This is the sleeve round the stator of a small servo motor. It joins the front flange to the rear bracket, centres both on the stator, and helps lead about 7 W forward to the flange.

All stations run rearward from its front end.
- Front: butts on a 15 mm square flange with R1 corners; a square spigot, 13.99 with R0.6 corners, enters 3.9 mm.
- Rear: an equal spigot enters 1.6 mm; the bracket's shoulder is at 20.9.
- Stator core: 13.98 square, from 4.9 to 15.4, slid in from the rear and bonded. Behind it, potting 13.9 square runs to 19.15. Adhesive must be fed in from outside there.
- A 1 mm pin goes down through the top's centreline at 1.4, into the front spigot.

A hand may press down with 100 N at 49.7. Nothing may stand out past 15 mm square. Indoor air, up to 40 °C. 4,000 a year.

Heat and fit settle this part. I take drawn square tube in 6063-T6, 15 mm outside to match the flange, with a 0.7 mm wall that is broached to 0.5. Its section is then 28 mm², so the 10 mm from mid-stack to flange have 1.7 K/W; steel would have about 7.

The hand load gives 100 × 45.8 = 4,580 N mm where the front spigot ends. With a section modulus of 131 mm³ that is 35 MPa, which the alloy carries easily.

A raw drawn bore is too coarse to centre anything, so the tube is sawn, broached to 14.00 and milled at both ends to 20.9. That leaves 0.01 over the spigots and 0.02 over the core. The inside corners are R0.5, under the spigots' R0.6. A 0.2 chamfer inside the rear end leads the stator in.

Two 1.1 mm holes in the top are lightly countersunk: one for the pin at 1.4, the other at 17.2 for the adhesive, which then shuts it.

CAD program (FreeCAD, mm):

```python
"""Housing. Z runs rearward from its front end, and Y is up.

A name that ends in _AT is measured from the flange's front face, which lies FLANGE_T ahead of that end.
"""

import FreeCAD as App
import Part
from FreeCAD import Vector

FLANGE = 15
FLANGE_R = 1
FLANGE_T = 0.3
EDGE = 0.2
HOUSING_END_AT = 21.2
HOUSING_WALL = 0.5
HOUSING_L = HOUSING_END_AT - FLANGE_T
PIN_AT = 1.7
PIN_CLEAR_D, PIN_SINK_D = 1.1, 1.25
GLUE_HOLE_X, GLUE_HOLE_AT = -1.7, 17.5  # sunk like the pin's hole; the stator's adhesive is fed through it, and shuts it


def from_above(x, y, z):
    """The place of a hole or screw that goes down into a top face."""
    return App.Placement(Vector(x, y, z), App.Rotation(Vector(1, 0, 0), -90))


def rounded_block(side, radius, height):
    """A square block, centred on Z, with its upright edges rounded."""
    block = Part.makeBox(side, side, height, Vector(-side / 2, -side / 2, 0))
    upright = [e for e in block.Edges if abs(e.CenterOfMass.z - height / 2) < 1e-6]
    return block.makeFillet(radius, upright)


housing = rounded_block(FLANGE, FLANGE_R, HOUSING_L).cut(
    rounded_block(FLANGE - 2 * HOUSING_WALL, FLANGE_R - HOUSING_WALL, HOUSING_L)
)
end = max(housing.Faces, key=lambda f: f.CenterOfMass.z)
mouth = [w for w in end.Wires if not w.isSame(end.OuterWire)][0]
housing = housing.makeChamfer(EDGE, mouth.Edges)  # leads the stator in

down = Vector(0, 0, -1)
hole = Part.makeCylinder(PIN_CLEAR_D / 2, 2 * HOUSING_WALL, Vector(0, 0, 0), down).fuse(
    Part.makeCone(PIN_SINK_D / 2, 0, PIN_SINK_D / 2, Vector(0, 0, 0), down)
)
for place in (
    from_above(0, FLANGE / 2, PIN_AT - FLANGE_T),
    from_above(GLUE_HOLE_X, FLANGE / 2, GLUE_HOLE_AT - FLANGE_T),
):
    housing = housing.cut(hole.transformed(place.toMatrix()))

result = housing
Part.show(result)
```
